Lift pivots on our mower need a replaceable bearing at each end of each pivot tube: four a machine, 240 a year.

The tube is bored to 32 mm right through and is 121 mm long. A hardened pin of 24.9 mm runs through it. Beyond each end of the tube there is 3.5 mm to a fixed steel cheek, and the head's side thrust must not let tube and cheek rub.

The worst load is about 14.5 kN on one bearing, with the cylinders at their relief pressure. The joint swings 39 degrees in about 3 s, a few times a minute at most. Grease enters at the middle of the tube. Dust and wet grass get everywhere.

Slow swings under high load, with grease and dirt, suit a plain bronze bush. Over a length of 25 mm the pin presses with 14,500 / (25 x 25) = 23 MPa, which phosphor bronze bears at this speed.

The body is turned to 32.07 mm, so it presses into the 32 mm bore. That closes its own bore by about 0.05 mm. I therefore turn it to 25.2 mm, which leaves about 0.25 mm of play on the pin for grease and for small errors of line.

A flange of 42 x 2.5 mm lies on the tube's end. It takes the side thrust, keeps steel off steel and leaves 1 mm to the cheek. Two bushes fill only 50 of the tube's 121 mm, and the space between them stores grease. A 0.5 mm chamfer leads the body into the tube.

CAD program (build123d, mm):

```python
"""Pivot bush."""

from build123d import *

LEAD = 0.5  # lead-in chamfer of turned pieces
PIN_D = 25
BUSH_PRESS = 0.07  # it closes the bush's bore by 0.05
BUSH_D = 32
BUSH_L = 25
BUSH_FLANGE = 2.5
BUSH_BORE = PIN_D + 0.2


def turned(*points):
    """The half section of a turned piece through corners (diameter, z) or (diameter, z, chamfer), in the plane XZ."""
    spots, corners = [Vector(p[0] / 2, 0, p[1]) for p in points], []
    for k, p in enumerate(spots):
        edge = points[k][2] if len(points[k]) > 2 else 0
        corners += [p + (q - p).normalized() * edge for q in (spots[k - 1], spots[(k + 1) % len(spots)])] if edge else [p]
    return Face(Wire.make_polygon(corners))


bore = BUSH_BORE
d = BUSH_D
length = BUSH_L
flange_d = 42
flange = BUSH_FLANGE

with BuildPart() as part:
    revolve(turned((bore, -length, 0.3), (d + BUSH_PRESS, -length, LEAD), (d + BUSH_PRESS, 0), (flange_d, 0), (flange_d, flange), (bore, flange, LEAD)), Axis.Z)

result = part.part
```
